One end of a belt axis needs a bracket to hang its motor on the rail. Measure outward from the rail's end and up from the centre line of the slot in its side.
- Rail: the bracket lies on the slotted face and is held by a double nut with two M5 threads 20 mm apart.
- Motor: NEMA 17, 42.3 mm square, four M3 threads on a 31 mm square, pilot 22 mm across and 2 mm high. Its screws go in from the rail's side, with washers 5.6 mm across.
- The motor's axis is level with the slot. The belt pulls with up to 64 N toward the rail, 10 mm in front of the bracket's rail-side face.
- The carriage stops against the bracket 40 mm inside the rail's end. Its edge spans 11.5 to 17.5 mm above the slot.
- A cover leaves room 40.6 mm high and 43.3 mm outward.
- Needed: 300 a year.

Everything it meets is flat, so a flat plate will do: 3 mm 6061-T6, laser cut, tumbled and anodised, with no bend to hold true. The thickness takes the 2 mm pilot without letting it through. The belt bends the plate with 64 × 11.5 = 736 N mm. At the pilot hole 17.1 mm of width is left, so the stress is 736 / (17.1 × 3² / 6) = 29 MPa.

The motor's axis is 22 mm out. Its inner screws are then 6.5 mm from the rail's end, and their washers clear it by 3.7 mm.

The plate is 39.5 mm high, which fits the cover and puts its inner edge in the carriage's path. It reaches 42 mm outward. The M5 holes are a close 5.2 mm, since the screws locate the plate. Two of the six are used here. The pilot hole is 22.4 mm, with a 0.5 mm lead-in on the motor's side, which is cut with a 90° countersink after the laser and before tumbling.

The model, in build123d:

```python
"""Motor plate."""

from build123d import *

M5_CLOSE = 5.2  # close, since the screws locate the plate
M3_CLEAR = 3.4
PLATE_T = 3
PLATE_W = 39.5
PLATE_R = 4
PLATE_LAP = 40  # along the rail; the carriage stops against this end
PLATE_HOLE_X = (-10, -30)
PLATE_ROW = 10
MOTOR_OUT = 22
MOTOR_PLATE_OUT = 42
PILOT_HOLE = 22.4  # round the NEMA 17 pilot
PILOT_LEAD_IN = 0.5
MOTOR_HOLES = 31
PLATE_HOLES = [(x, row * PLATE_ROW) for x in PLATE_HOLE_X for row in (-1, 0, 1)]
MOTOR_BOLTS = [(x * MOTOR_HOLES / 2, y * MOTOR_HOLES / 2) for x, y in ((1, 1), (-1, 1), (-1, -1), (1, -1))]
MOTOR_PLATE_HOLES = [(x, y, M5_CLOSE) for x, y in PLATE_HOLES] + [(MOTOR_OUT + x, y, M3_CLEAR) for x, y in MOTOR_BOLTS] + [(MOTOR_OUT, 0, PILOT_HOLE)]  # NEMA 17


def end_plate(out, holes):
    """x runs outward from the rail's end."""
    with BuildPart() as plate:
        with BuildSketch():
            with Locations(((out - PLATE_LAP) / 2, 0)):
                RectangleRounded(out + PLATE_LAP, PLATE_W, PLATE_R)
            for x, y, d in holes:
                with Locations((x, y)):
                    Circle(d / 2, mode=Mode.SUBTRACT)
        extrude(amount=PLATE_T)
    return plate.part


blank = end_plate(MOTOR_PLATE_OUT, MOTOR_PLATE_HOLES)
with BuildPart() as plate:
    add(blank)
    chamfer(plate.edges().filter_by(GeomType.CIRCLE).group_by(Axis.Z)[-1].sort_by(SortBy.RADIUS)[-1], PILOT_LEAD_IN)

result = plate.part
```
